- Gives a hand-tightened M10 clamp screw its thread, on the sliding sleeves of a suction frame.
- The sleeves are square steel tubes, 50 or 60 mm, with 4 mm walls and corners rounded to 8 mm.
- The screw enters through an 11 mm hole in a corner, along the diagonal, and wedges the tube inside into the opposite corner.
- Screws: 25 and 30 mm long under the lever's hub. They must still reach the inner tube, so the boss may stand at most 14 mm proud.
- Force along the screw: about 5 kN, several times a day.
- Six per machine, 900 a year, all alike.

A 4 mm wall would hold fewer than three turns of an M10 thread, too few for a screw that is tightened daily. A boss 10 mm high gives 6.7 turns, more than a standard nut, and leaves the screw long enough to reach the inner tube.

It is a plain ring, 20 mm outside, parted off S355 bar and faced. At 900 a year that is quick lathe work, and S355 welds readily to the sleeve.

The flat foot rests on the crest of the rounded corner. The tube's sides fall away beneath it, and the groove they leave takes the weld. With 5 mm of wall round the thread, the heat does not burn through. The thread is drilled out and tapped only after welding, so it lines up with the hole in the sleeve. Half-millimetre chamfers take off the sharp edges near the operator's hand.

The model, in CadQuery:

```python
"""Clamp boss."""

import cadquery as cq

CLAMP_BOSS_D = 20
CLAMP_BOSS_H = 10

outside = CLAMP_BOSS_D
bore = 10
length = CLAMP_BOSS_H
edge = 0.5

result = (
    cq.Workplane("XY")
    .circle(outside / 2)
    .extrude(length)
    .edges("%CIRCLE")
    .chamfer(edge)
    .faces(">Z")
    .workplane()
    .hole(bore)
)
```
